This is the upper half of a generator's petrol tank. It must hold 19 L or more above the joint with the lower half.

Datum: the centre of the joint, z = 0, z up. The lower half has a flange of 548 × 584 mm, and its walls meet that flange on a rectangle of 488 × 550 mm with 50 mm corners. Four bolts with 12 mm collars pass both flanges at x = ±258, y = ±264. The joint must hold petrol for years.

On top go two threaded necks with 59 mm feet, one for the filler and one for a float gauge. Cap and gauge rise 24 mm above the neck's seat and must stay below the frame's top at z = 117. The filler's strainer hangs from the edge of a 44 mm hole.

The tank is lowered through an opening of 561 × 600 mm. Rain, sun and bumps; 3,000 a year.

Petrol must not find a seam except the joint itself and the brazing under the two necks, so the half is deep drawn in one piece from 1 mm DC01. It is 92 mm deep and holds more than 21 L. Walls sloped by 8 degrees, 50 mm corners and a 30 mm radius round the top (26 mm where the middle is sunk) let the sheet flow without tearing.

The flange matches the lower half's and passes the frame's opening with 6 mm to spare on each side. Flat flange, 13 mm or more wide, runs all round beside the wall for a resistance seam weld. The 13 mm bolt holes are at the corners, outside that weld, so they cannot leak.

The middle of the top, 276 mm wide, is sunk by 4 mm, and the steps stiffen the thin sheet along their length. Both necks stand there, over 44 mm holes, and are brazed on. Their seat is at z = 88, so cap and gauge end at 112. The tank is painted after welding.

CAD program (CadQuery, mm):

```python
"""Tank top."""

from math import radians, tan
import cadquery as cq

TANK_W, TANK_L, TANK_CORNER, TANK_T, TANK_RIM = 488, 550, 50, 1, (548, 584)
TANK_TOP_H = 92
BAND_W = 276
BAND_DEPTH = 4
TANK_BOLTS = (516, 528)
TANK_HOLE = 13
NECKS, NECK_HOLE = [(0, 0), (-92, 70)], 44  # for the filler and the gauge; the hole's edge carries the strainer


def grid(dx, dy):
    """The four corners of a hole pattern."""
    return [(sx * dx / 2, sy * dy / 2) for sx in (-1, 1) for sy in (-1, 1)]


def dome(plan, z0, z1, draft, nose):
    """A drafted block from a plan at z0 to a rounded edge at z1."""
    return (
        cq.Workplane(origin=(0, 0, z0))
        .placeSketch(plan)
        .extrude(z1 - z0, taper=draft)
        .faces(">Z")
        .edges()
        .fillet(nose)
    )


def tank_form(depth, draft, nose, under, inset=0, root=4):
    """All that lies below a drawn pan's outside (under = 0) or inside (under = t)."""
    shrink, z = under * tan(radians(45 - draft / 2)), TANK_T - under
    width, length = TANK_W, TANK_L - 2 * inset
    plan = (
        cq.Sketch()
        .rect(width - 2 * shrink, length - 2 * shrink)
        .vertices()
        .fillet(TANK_CORNER - shrink)
    )
    rim = cq.Workplane(origin=(0, 0, z)).rect(*TANK_RIM).extrude(-10).edges("|Z").fillet(16)
    foot = cq.selectors.BoxSelector(
        (-width / 2 - 1, -length / 2 - 1, z - 1), (width / 2 + 1, length / 2 + 1, z + 1)
    )
    return (
        rim.union(dome(plan, z, depth - inset - under, draft, nose - inset - under))
        .edges(foot)
        .fillet(root + under)
    )


def beyond(body, x):
    """The part of a body to the right of x."""
    return body.intersect(
        cq.Workplane(origin=(x, 0, 0)).box(400, 800, 400, centered=(False, True, True))
    )


def tank_top_form(under):
    """Two raised ends, and a sunk band between them."""
    full, sunk = (tank_form(TANK_TOP_H, 8, 30, under, inset) for inset in (0, BAND_DEPTH))
    x = BAND_W / 2 + under / 4
    end = beyond(full, x + 2 * BAND_DEPTH)
    band = beyond(sunk, x).faces("<X").val()
    step = cq.Solid.makeLoft([band.outerWire(), end.faces("<X").val().outerWire()], True)
    middle = cq.Solid.extrudeLinear(band, cq.Vector(-x, 0, 0))
    return (
        end.union(cq.Workplane(obj=step))
        .union(cq.Workplane(obj=middle))
        .mirror("YZ", union=True)
    )


holes = (
    cq.Workplane()
    .pushPoints(NECKS)
    .circle(NECK_HOLE / 2)
    .pushPoints(grid(*TANK_BOLTS))
    .circle(TANK_HOLE / 2)
    .extrude(100, both=True)
)

result = tank_top_form(0).cut(tank_top_form(TANK_T)).cut(holes)
```
